- Inside the ram of a crimping tool, this piece passes the force from a height-setting shaft to the conductor crimper below it. A second shaft crosses the path.
- Datum: axis of that second shaft, x = 0, z = 0; y from the ram's front face.
- Setting shaft, above: presses with a flat at least 2.6 mm wide, spanning y 2.5 to 9.5, at z = 10.4 in mid setting.
- Crimper, below: top face 14 mm wide, y 4.03 to 7, at z = −9.6 in mid setting.
- Crossing shaft: 7.97 mm thick, takes none of this force.
- Ram window: y 3 to 8.6, z −12.6 to 12.9, open through the ram's 28 mm width between the frame's walls.
- Motion: 0.25 mm up and 0.7 mm down from mid setting, to follow the dial and hang clear of the setting shaft's corners.
- Load: 5 kN per stroke, 15 kN if the press is set too low, without lasting damage.
- Greased, dry surroundings. Yearly need: 1,000.

The force has to get round a shaft, so the block is a flat plate with an upright slot. The slot is 8.3 mm wide, which keeps the block central on the 7.97 mm shaft, and 9.5 mm long. That leaves 0.57 mm for rising and 0.97 mm for dropping, more than the dial asks.

The setting shaft presses on the middle of the bridge above the slot, 5.45 mm high and 5.5 mm thick. Even taken as a beam resting loosely on the cheeks, it sees (15,000 × 8.3 / 4) / (5.5 × 5.45² / 6) = 1,140 MPa. Under the shaft's narrow flat the pressure is 15,000 / (2.6 × 5.5) = 1,050 MPa. Both call for hardened tool steel, and O1 bears them. The two cheeks together carry only 15,000 / (15.7 × 5.5) = 170 MPa.

A flat shape with one slot is cheapest laser-cut. After hardening, the faces are ground, and so are top and bottom, because the 20 mm height goes straight into the crimp height. At 24 mm wide it stays 2 mm inside each side of the ram.

The model, in OpenSCAD:

```openscad
// Thrust block, in mid setting. x and y are the brief's, but z = 0 lies 23.5 mm below the crossing shaft's axis:
// that axis is at INSULATION_Z, the setting shaft's at CONDUCTOR_Z.

$fn = 96;

JOURNAL_D = 8;
HIGHEST_FLAT = 5.8;  // from the dial's axis

CONDUCTOR_Z = 39.5;  // of the dial
CONDUCTOR_CLICKS = 10;
CONDUCTOR_STEP = 0.05;
CONDUCTOR_FLAT = HIGHEST_FLAT - (CONDUCTOR_CLICKS / 2 - 1) * CONDUCTOR_STEP;  // at click 0
INSULATION_Z = 23.5;  // of the dial

// in line over the conductor crimper, in a cross window of the ram
THRUST_W = 24;
THRUST_Y = [3, 8.6];
THRUST_H = 20;
THRUST_R = 1;  // of the four corners of its outline in (x, z)
THRUST_Z = CONDUCTOR_Z - CONDUCTOR_FLAT - THRUST_H;
THRUST_FACES = [THRUST_Y[0] + 0.05, THRUST_Y[1] - 0.05];
THRUST_SLOT = [INSULATION_Z + 0.2, JOURNAL_D + 1.5, JOURNAL_D + 0.3];  // z, length, width


// Extrudes an outline in (x, z) from y0 to y1.
module plate(y0, y1) {
    translate([0, y1, 0])
        rotate([90, 0, 0])
            linear_extrude(y1 - y0)
                children();
}

module rounded_rectangle(size, radius) {
    offset(r = radius)
        offset(delta = -radius)
            square(size);
}

module upright_slot(z, length, width) {
    hull()
        for (side = [-1, 1])
            translate([0, z + side * (length - width) / 2])
                circle(d = width);
}


plate(THRUST_FACES[0], THRUST_FACES[1])
    difference() {
        translate([-THRUST_W / 2, THRUST_Z])
            rounded_rectangle([THRUST_W, THRUST_H], THRUST_R);
        upright_slot(THRUST_SLOT[0], THRUST_SLOT[1], THRUST_SLOT[2]);
    }
```
